A concrete bucket has two sloping sides of 6 mm sheet, each over a metre wide and 837 mm from bottom edge to top edge. They need stiffening on the outside, at mid-width. The piece goes on both slopes; we build 12 buckets a year.

Distances run up the slope from its bottom edge. A cross rib already stands at 120, and a belt of square tube runs round the top edge. The bucket's gate swings up below the slope when it opens, so keep the space up to 300 free. On one slope, a vibrator's pad starts 80 mm to the side of mid-width.

Wet concrete presses on the middle of the slope with about 18 kPa, and the vibrator shakes it.

The sheet is stiffened at top and bottom but free between, so the rib runs up the slope and splits the middle of the panel in two.

It is a flat bar on edge, 450 long, 45 high and 12 thick, laser-cut from S355. Standing on edge, it has a second moment of 12 × 45³ / 12 = 91,000 mm⁴ by itself. A 100 mm strip of the 6 mm sheet has only 1800 mm⁴.

Set from 340 to 790 up the slope, it stays 40 mm above the space that the gate needs and 47 mm short of the top edge. Its 12 mm thickness leaves 74 mm to the vibrator's pad, enough to weld both sides.

The model, in build123d:

```python
"""Slope rib. x runs up the slope from the rib's middle, which sits 565 above the slope's bottom edge; y stands out from the sheet."""

from build123d import *

Z = Vector(0, 0, 1)


def between(x0, x1, y0, y1):
    return [(x0, y0), (x1, y0), (x1, y1), (x0, y1)]


def plate(t, outline, corner=0, at=0, mode=Mode.ADD):
    """An outline, t thick about z = at."""
    with BuildSketch(Plane.XY.offset(at - t / 2), mode=Mode.PRIVATE) as sketch:
        Polygon(*outline, align=None)
        if corner:
            fillet(sketch.vertices(), corner)
    extrude(sketch.sketch, amount=t, dir=Z, mode=mode)


length = 450

with BuildPart() as rib:
    plate(12, between(-length / 2, length / 2, 0, 45))

result = rib.part
```
